Job: hold three hydraulic quick couplings on the right lift arm of a mower, where the operator plugs in the attachment's hoses.

The arm is a pair of upright 12 mm plates with level top edges. Datum is the inner face of the inner plate, at the top edge. Measured outward, the plates lie from 0 to 12 and from 48 to 60. The hoses arrive at these points (outward, up): main couplings at 52, 138 and at 116, 110; drain at 56, 68. All point straight forward.

The main couplings have an M36 × 2 bulkhead tail, with a locknut 46 across flats and 10 thick behind. The drain coupling has an M24 × 1.5 tail and no nut. Pushing a coupling home takes up to 300 N. It lives outdoors in mud. 150 a year.

A single upright plate across both arm plates puts all three couplings where the hoses arrive. It is laser-cut from 8 mm S355 and welded to the two top edges.

The feet decide the thickness, since the plate touches the arm only on 2 × 12 mm. Pushing 300 N at the highest coupling, 138 up, gives 41 N m. That coupling stands over the outer foot, which may have to take nearly all of it. On 12 × 8 mm that is 323 MPa, just under the 355 at which S355 yields; with 6 mm plate it would be 575. Eight millimetres also gives the drain's M24 × 1.5 thread five turns, so that coupling screws straight in.

The main couplings pass through 36.5 mm holes. These are 70 apart, which leaves 17 between the locknuts' corners. The edge keeps about 30 from their centres, so that the nuts, 27 to a corner, bear fully. The outer side slopes out from the arm to reach the outer coupling.

The model, in build123d:

```python
"""Main coupler plate. x runs rearward from the middle of its thickness, y outward, z up; the brief's datum is at y = 292, z = 450."""

import math
from build123d import *

RAM_Y = 322
ARM_T = 12
ARM_GAP = 36
ARM_YS = (RAM_Y - (ARM_GAP + ARM_T) / 2, RAM_Y + (ARM_GAP + ARM_T) / 2)
COUPLER_T = 8
ARM_TOP = 450
MAIN_COUPLERS, DRAIN_COUPLER = [(344, 588), (408, 560)], (348, 518)  # on the right, 70 apart for fingers and spanner
MAIN_COUPLING = dict(d=47, thread=36, tail=42)
SMALL_COUPLING = dict(d=34, thread=24, tail=26)


def polygon(points, radii):
    """A flat face through the points, each corner rounded by its radius."""
    corners = []
    for k, (p, r) in enumerate(zip(points, radii)):
        u, v = (points[k - 1] - p).normalized(), (points[(k + 1) % len(points)] - p).normalized()
        half = math.radians(u.get_angle(v)) / 2
        corners.append((p + u * r / math.tan(half), p + (u + v).normalized() * (r / math.sin(half) - r), p + v * r / math.tan(half)) if r else (p,))
    edges = []
    for corner, following in zip(corners, corners[1:] + corners[:1]):
        edges += [Edge.make_three_point_arc(*corner)] if len(corner) > 1 else []
        edges.append(Edge.make_line(corner[-1], following[0]))
    return Face(Wire(edges))


def profile(corners):
    """A face from corners (x, y) or (x, y, radius)."""
    face = polygon([Vector(c[0], c[1]) for c in corners], [c[2] if len(c) > 2 else 0 for c in corners])
    return face if face.normal_at().Z > 0 else -face


def outline(*corners, mode=Mode.ADD):
    add(profile(corners), mode=mode)


def holes(d, *places):
    with Locations(*places):
        Circle(d / 2, mode=Mode.SUBTRACT)


inner = ARM_YS[0] - ARM_T / 2
with BuildPart() as plate:
    with BuildSketch(Plane.YZ):
        outline((inner, ARM_TOP), (ARM_YS[1] + 14, ARM_TOP), (440, 535, 16), (440, 585, 16), (375, 620, 16), (314, 620, 16), (314, 480, 10), (inner, ARM_TOP + 12, 4))
        holes(MAIN_COUPLING["thread"] + 0.5, *MAIN_COUPLERS)
        holes(SMALL_COUPLING["thread"], DRAIN_COUPLER)  # M24 x 1.5
    extrude(amount=COUPLER_T / 2, both=True)

result = plate.part
```
